A hand turns this pump's crank by a grip that must spin freely, so that it doesn't rub in the palm.

- The grip turns on an M8 cap screw fixed upright in the crank arm. Datum: the top of the clamping nut, 13 mm across flats.
- The screw's head is 13 mm across and 8 mm high, and its underside is at 32.4 mm. The head keeps the grip on.
- The head is tightened with a 6 mm hexagon key from the outer end, with the grip in place.
- One gloved hand, about 85 mm across the palm, pushes with up to 50 N.
- Used wet, with splashes of acid and alkali.
- 5,000 a year.

PP stands the splashes and turns on steel without grease. The grip is 83 mm long, to fill the palm. It narrows to about 18 mm near the arm and swells to 28 mm farther out, so the hand finds its place and doesn't slide off.

The inner 32 mm runs on the screw, with 0.4 mm of end play between nut and head. Its bore is 8.5 mm at the middle and widens slightly both ways, as two cores meet there. Beyond it the grip is hollow, 17.5 mm at the mouth. The head sits inside, out of the hand's way, and the key reaches it from the end. The hollow also thins the belly's wall, from nearly 10 mm to 5.5 mm. That is still thick for PP, as is the 6.5 mm round the bore just below the head, and both would sink if moulded solid. So the PP needs a little blowing agent, about 1%, to fill them out.

Because of the waist, the outside can't be pulled lengthwise. The mould parts along the axis instead, with a core from each end. The wall is thinnest at the mouth, about 1.5 mm.

The part in OpenSCAD (millimetres):

```openscad
// Grip.

$fn = 96;

DRAFT = 0.6;
SLOPE = tan(DRAFT);
M8_HOLE = 8.5;
GRIP = [[10, 0], [10.3, 4], [9.2, 17], [10.6, 30], [13, 42], [14, 56], [13, 70], [10.3, 83]];
GRIP_MOUTH = 17.5;
GRIP_SEAT = 32;
SPLINE_STEPS = 16;  // segments between two points of the grip

top = GRIP[len(GRIP) - 1][1];
bore = M8_HOLE / 2;

// (radius, place) down a bore whose two cores meet at its narrowest.
function waist(r, low, high, middle) = [
    [r + (high - middle) * SLOPE, high],
    [r, middle],
    [r + (middle - low) * SLOPE, low]
];

// Distance along the chords to each point.
function chord_lengths(p) = [
    for (i = 0, s = 0;
         i < len(p);
         s = s + (i < len(p) - 1 ? norm(p[i + 1] - p[i]) : 0), i = i + 1) s
];

// Tangent at the first of four points, from the cubic through them.
function end_tangent(p, t) =
    let (
        a = [for (i = [0:2]) (p[i + 1] - p[i]) / (t[i + 1] - t[i])],
        b = [for (i = [0:1]) (a[i + 1] - a[i]) / (t[i + 2] - t[i])],
        c = (b[1] - b[0]) / (t[3] - t[0])
    )
    a[0] + (t[0] - t[1]) * (b[0] + (t[0] - t[2]) * c);

// Tangents from point i on that keep the curvature continuous.
function inner_tangents(p, t, last, i, c, g) =
    i == len(p) - 1 ? [last] :
    let (
        h0 = t[i] - t[i - 1],
        h1 = t[i + 1] - t[i],
        rhs = 3 * (h1 / h0 * (p[i] - p[i - 1]) + h0 / h1 * (p[i + 1] - p[i])),
        den = 2 * (h0 + h1) - h1 * c,
        ci = h0 / den,
        gi = (rhs - h1 * g) / den,
        rest = inner_tangents(p, t, last, i + 1, ci, gi)
    )
    concat([gi - ci * rest[0]], rest);

// Smooth cubic curve through all the points.
function spline(p) =
    let (
        n = len(p) - 1,
        t = chord_lengths(p),
        first = end_tangent([for (i = [0:3]) p[i]], [for (i = [0:3]) t[i]]),
        last = end_tangent([for (i = [0:3]) p[n - i]], [for (i = [0:3]) t[n - i]]),
        m = concat([first], inner_tangents(p, t, last, 1, 0, first))
    )
    [
        for (i = [0:n - 1], k = [0:SPLINE_STEPS - 1])
            let (u = k / SPLINE_STEPS, v = 1 - u, h = t[i + 1] - t[i])
            v * v * (1 + 2 * u) * p[i] + u * u * (3 - 2 * u) * p[i + 1]
                + h * u * v * (v * m[i] - u * m[i + 1]),
        p[n]
    ];

rotate_extrude()
    polygon(concat(
        spline(GRIP),
        [
            [GRIP_MOUTH / 2, top],
            [GRIP_MOUTH / 2 - (top - GRIP_SEAT) * SLOPE, GRIP_SEAT]
        ],
        waist(bore, 0, GRIP_SEAT, GRIP_SEAT / 2)
    ));
```
